A robot's tool shaft moves up and down through a nut. At the top of its travel something on the shaft has to meet the nut and end the movement. Heights are from the shaft's tool end.

- Shaft: hardened, 20 mm in diameter; it may not be drilled. The lowest 30 mm stay free for the gripper.
- Nut: at the top of the stroke its lower face is at 51. A urethane washer 5 mm thick, glued on the stop, takes the blow, and must not touch in normal travel.
- The stop comes up to a fixed guard with an opening 42 mm in diameter, and may enter it on overrun while it turns.
- The lift drive can push with 450 N.
- Technicians need a visible zero mark for the shaft's rotation.
- It must come off for service. 1,200 a year.

A hardened shaft that may not be drilled leaves clamping. I turn a ring from C45, 40 mm in diameter and 14 high, slit it on one side by 1.5 mm, and close it with an M4 screw across the slit. With the 5 mm washer it ends at 49, 2 mm short of the nut.

The screw pulls about 4 kN. Counting only twice that at a friction of 0.1, the collar holds 800 N, against 450 from the drive. A run into the stop at full speed remains to be tested.

The guard's opening sets the outside: 1 mm is left all round. The screw's head must not stick out either, so its seat is cut 4 mm from the slit's middle, and the head stays within the 40 mm circle.

A 3 mm radial hole marks the rotation's zero; unlike paint, it does not wear off. At 45° from the slit it would lie wholly inside the mouth where the screw's 4 mm thread comes out, and no mark of its own could be seen. So it sits 90° from the slit on the same side, where 11 mm of metal part the two. Nickel plating keeps the collar clean beside the product.

CAD program (CadQuery, mm):

```python
"""Stop collar. The small hole marks the zero of the shaft's rotation. z = 0 is the collar's lower face, 30 mm above the shaft's tool end."""

import cadquery as cq

CLEAR = {3: 3.4, 4: 4.5, 5: 5.5, 6: 6.6, 8: 9}

SHAFT_D = 20
STOP_COLLAR = dict(d=40, h=14, screw=4, screw_x=14.5, seat=4, seat_d=7.5)
COLLAR_SLIT = 1.5
COLLAR_MARK_D = 3
COLLAR_MARK_ANGLE = -90  # clear of the mouth of the clamp screw's thread, at -34 to -51


def collar_section(collar):
    return (
        cq.Workplane("XY")
        .circle(collar["d"] / 2)
        .circle(SHAFT_D / 2)
        .extrude(collar["h"])
        .faces("|Z")
        .edges()
        .chamfer(0.5)
    )


def collar_cuts(collar):
    """The slit, and the clamp screw's seat, clearance and thread."""
    x, z, r = collar["screw_x"], collar["h"] / 2, collar["d"] / 2
    seat, seat_d = collar["seat"], collar["seat_d"]

    def across(d, start, end):
        return cq.Workplane("XZ", origin=(x, start, z)).circle(d / 2).extrude(start - end)

    mouth = cq.Workplane("XY", origin=(x, seat, z - seat_d / 2)).box(r, r, seat_d, centered=False)
    slit = cq.Workplane("XY", origin=(1, -COLLAR_SLIT / 2, 0)).box(r, COLLAR_SLIT, collar["h"], centered=False)
    return [
        mouth,
        slit,
        across(seat_d, r, seat),
        across(CLEAR[collar["screw"]], r, 0),
        across(collar["screw"], 0, -r),
    ]


mark = (
    cq.Workplane("YZ", origin=(SHAFT_D / 4, 0, STOP_COLLAR["h"] / 2))
    .circle(COLLAR_MARK_D / 2)
    .extrude(STOP_COLLAR["d"] / 2 + 1 - SHAFT_D / 4)
    .rotate((0, 0, 0), (0, 0, 1), COLLAR_MARK_ANGLE)
)

result = collar_section(STOP_COLLAR)
for tool in [*collar_cuts(STOP_COLLAR), mark]:
    result = result.cut(tool)
```
